Inside a small aircraft's hull, a carrier holds the battery above a round power board. From the board's centre, four M3 screws with spacers 6 mm across and 3 mm high stand at x ±12.5, y ±20.5; the battery, 78 x 34 x 28 mm and 160 g, lies along x and is held by a strap 15 x 1.2 mm. A 26 x 20 mm pad under a small circuit board is centred at x 0, y 40.5. Connectors rise past the carrier: 11.5 x 5.1 mm ones at x ±21, y ±24.5, lying across the diagonals, one of 15.6 x 8.2 mm at x 0, y -29.4, and one of 12 x 4.2 mm at x -2, y 23.1. A hard landing adds 16 N; the carrier enters tilted through a 76 mm round hatch. 2,000 are made a year.

All the interfaces lie in one plane, so a flat sheet will do, and it needs no mould. I rout it from 2 mm phenolic laminate, which is light and insulates above a live board. A laser would char the edges, and the char conducts.

With 16 N and the battery's own 1.6 N in the middle of the 41 mm between screws, the moment is 180 N mm. Over the 62 mm wide bed that is 4.4 MPa.

The outline follows the connectors. A 62 x 34 mm bed lies under the battery, ears reach the screws at y -20.5, and a 27 mm wing runs out to y 51 for the small board's pad. Slanted edges between them keep over 1.5 mm from the diagonal connectors. A 14 x 5.4 mm window lets the inner connector through.

Two 16 x 2.4 mm slots at the battery's sides take the strap, which passes under the sheet. The outline's corners are rounded to 2.5 mm, those of the window and slots to 0.8 mm, which a 1.5 mm cutter reaches.

The part in build123d (millimetres):

```python
"""Tray."""

from build123d import *

M3_CLEAR = 3.2
POSTS = (25, 41)
TRAY_T = 2
TRAY_CORNER = 2.5
TRAY_BED, TRAY_WING_W, TRAY_WING_Y, TRAY_GUSSET, TRAY_EAR_Y = 62, 27, 51, 8.5, -24.2
TRAY_WINDOW = (14, 5.4)  # round the 12 x 4.2 connector
PACK = (78, 34, 28)
STRAP_T = 1.2
STRAP_SLOT = (16, 2.4)
LINK_AT = (-2, 23.1)  # on the power board


def grid(across, along):
    """The corners of a rectangle about the power board's centre."""
    return [(x * across / 2, y * along / 2) for x, y in ((1, -1), (1, 1), (-1, 1), (-1, -1))]


def tray_outline():
    """The battery's bed, with ears for its screws and a wing for the small circuit board."""
    bed, edge, wing = TRAY_BED / 2, PACK[1] / 2, TRAY_WING_W / 2
    foot = wing + TRAY_GUSSET
    half = [(foot + edge + TRAY_EAR_Y, TRAY_EAR_Y), (foot, -edge), (bed, -edge), (bed, edge), (foot, edge), (wing, edge + TRAY_GUSSET), (wing, TRAY_WING_Y)]
    with BuildSketch() as tray:
        Polygon(*half, *((-x, y) for x, y in half[::-1]), align=None)
        fillet(tray.vertices(), TRAY_CORNER)
        with Locations(LINK_AT):
            RectangleRounded(*TRAY_WINDOW, 0.8, mode=Mode.SUBTRACT)
        with GridLocations(0, PACK[1] + STRAP_T, 1, 2):
            RectangleRounded(*STRAP_SLOT, 0.8, mode=Mode.SUBTRACT)
        with Locations(*grid(*POSTS)):
            Circle(M3_CLEAR / 2, mode=Mode.SUBTRACT)
    return tray.sketch


with BuildPart() as tray:
    extrude(tray_outline(), amount=TRAY_T)

result = tray.part
```
